- Sets a holding brake off the underside of the shelf that carries a robot's lift screw.
- Datum: the shelf's underside, on the screw's axis.
- A lock nut, 45 mm across, turns with the screw and sticks out 3 mm below the datum. The brake's face must clear it by at least 2 mm.
- The brake is 138 mm across and is held by three M4 screws on a 128 mm circle, which run on into threads in the shelf.
- It holds up to 30 N m.
- Belt dust; no water.
- 12 a year.

If the brake sat straight on the shelf, the lock nut would stand 3 mm inside it. A plain ring 6 mm thick leaves 3 mm between nut and brake. I cut it by laser from S355 plate; there is nothing to turn.

The 100 mm bore stays 27.5 mm clear of the nut all round, and still leaves a land 19 mm wide under the brake's rim. Outside it is 144 mm, 3 mm beyond the brake on every side, so the rim is fully backed.

Three 4.5 mm holes let the brake's own screws pass, so the ring needs no fastening of its own. At a radius of 64 mm the full 30 N m puts only 156 N on each screw, which friction under the clamped faces carries.

CAD program (FreeCAD, mm):

```python
"""Brake ring, on the screw's axis. The brake lies against z = 0; the shelf's underside, the datum, is z = 6."""

import math

import FreeCAD as App
import Part
from FreeCAD import Vector

BRAKE_D = 138
BRAKE_PCD = 128
BRAKE_RING_T, BRAKE_RING_BORE = 6, 100  # sets the brake off its shelf, clear of the lock nut
CLEAR = {3: 3.4, 4: 4.5, 5: 5.5, 6: 6.6, 8: 9, 10: 11, 12: 13.5, 16: 17.5, 20: 22}


def polar(r, angle, centre=(0, 0)):
    return centre[0] + r * math.cos(math.radians(angle)), centre[1] + r * math.sin(math.radians(angle))


def circle(pcd, count, start=0, centre=(0, 0)):
    return [polar(pcd / 2, start + 360 * k / count, centre) for k in range(count)]


def drill(d, depth, points, z):
    return [Part.makeCylinder(d / 2, depth, Vector(x, y, z - depth)) for x, y in points]


plate = Part.makeCylinder(BRAKE_D / 2 + 3, BRAKE_RING_T)
plate = plate.cut(Part.makeCylinder(BRAKE_RING_BORE / 2, BRAKE_RING_T))
for hole in drill(CLEAR[4], BRAKE_RING_T, circle(BRAKE_PCD, 3, 90), BRAKE_RING_T):
    plate = plate.cut(hole)

result = plate
Part.show(result)
```
